Leaks from pumps and tubing in a lab instrument must be caught and noticed. The same loose tray is to serve in two places.

- Hold at least 150 mL of solvent.
- Carry a round leak sensor, 24 across and 12 high, at one end. It stands loose and must wet early.
- Front place: 45 mm between two posts and a panel. Plunger arms come down to 20.8 mm above the surface it stands on. It is removed by lifting it 20 mm and drawing it endways through a window 84 wide and 32 high.
- Rear place: 47 mm between a bracket and the back panel, and 372 mm between two screw heads.
- It must catch drips from four valves 44 across at 98 mm pitch.
- No fixings; 400 a year.

The two places together allow about 372 x 45 x 20 mm. The tray is 368 x 40 x 18 mm, which leaves 2.8 mm under the lowered plunger arms and passes the window with room to tilt. Four valves at 98 mm pitch span 338 mm, so the length covers them.

With 3 mm walls and a level 3 mm floor the inside would be 362 x 34 x 15 mm, or about 184 mL; the floor's fall and the sensor take their share of this.

A sump 25 mm across and 1 mm deep lies at one end. The sensor stands in it, so the first liquid that reaches that end collects under the sensor. The floor below the sump is still 2 mm thick, and the sensor's top stays 4 mm under the rim.

A level floor wouldn't wet the sensor early: water stands about 4 mm deep on PP before it spreads. Over the 335 mm from the far end to the sump, 34 mm wide, that is about 45 mL before the sensor wets. So the floor has a fall of 4 mm, from 7 mm thick at the far end to 3 mm at the sump; this takes 23 mL and the sensor 5 mL, which leaves about 156 mL. Water then stands 4 mm deep at the sump and thins out to nothing at the far end, so up to about 23 mL can still gather before the sensor wets: half as much as on a level floor, and a seventh of what the tray holds.

PP takes short contact with the solvents. At 400 a year the tray is milled from bar and no mould is bought. The inside corners have a 7 mm radius, so a stout cutter can clear the pocket.

CAD program (FreeCAD, mm):

```python
"""Drip tray."""

import FreeCAD as App
import Part
from FreeCAD import Vector

UP = Vector(0, 0, 1)
DRIP_L, DRIP_W, DRIP_H, DRIP_WALL = 368, 40, 18, 3
LEAK_X = -166
LEAK_D = 24
SUMP = 1
DRIP_FALL = 4  # of the floor, from the far end to the sump


def rounded(length, width, r, span):
    """A box centred on the z axis, from span[0] to span[1] in z, with its upright edges rounded."""
    height = span[1] - span[0]
    box = Part.makeBox(length, width, height, Vector(-length / 2, -width / 2, span[0]))
    upright = [e for e in box.Edges if e.BoundBox.ZLength > height / 2]
    return box.makeFillet(r, upright)


def make_drip_tray():
    """It holds 156 mL, and its floor falls to the leak sensor. One lies under the syringes and valves, and is lifted 20 and drawn out to the left with the plungers up;
    one lies under the loops, sensors and selector, and slides out at the back. Each takes its leak sensor along, on a slack lead."""
    tray = rounded(DRIP_L, DRIP_W, 4, (0, DRIP_H))
    tray = tray.cut(rounded(DRIP_L - 2 * DRIP_WALL, DRIP_W - 2 * DRIP_WALL, 7, (DRIP_WALL, DRIP_H)))

    low, high = LEAK_X + LEAK_D / 2 + 1, (DRIP_L - DRIP_WALL) / 2  # from beside the sump into the end wall
    width = DRIP_W - DRIP_WALL
    corners = [(low, DRIP_WALL), (high, DRIP_WALL), (high, DRIP_WALL + DRIP_FALL), (low, DRIP_WALL)]
    outline = Part.makePolygon([Vector(x, -width / 2, z) for x, z in corners])
    floor = Part.Face(outline).extrude(Vector(0, width, 0))
    tray = tray.fuse(floor).removeSplitter()

    sump = Part.makeCylinder((LEAK_D + 1) / 2, SUMP, Vector(LEAK_X, 0, DRIP_WALL - SUMP), UP)
    return tray.cut(sump)


result = make_drip_tray()
Part.show(result)
```
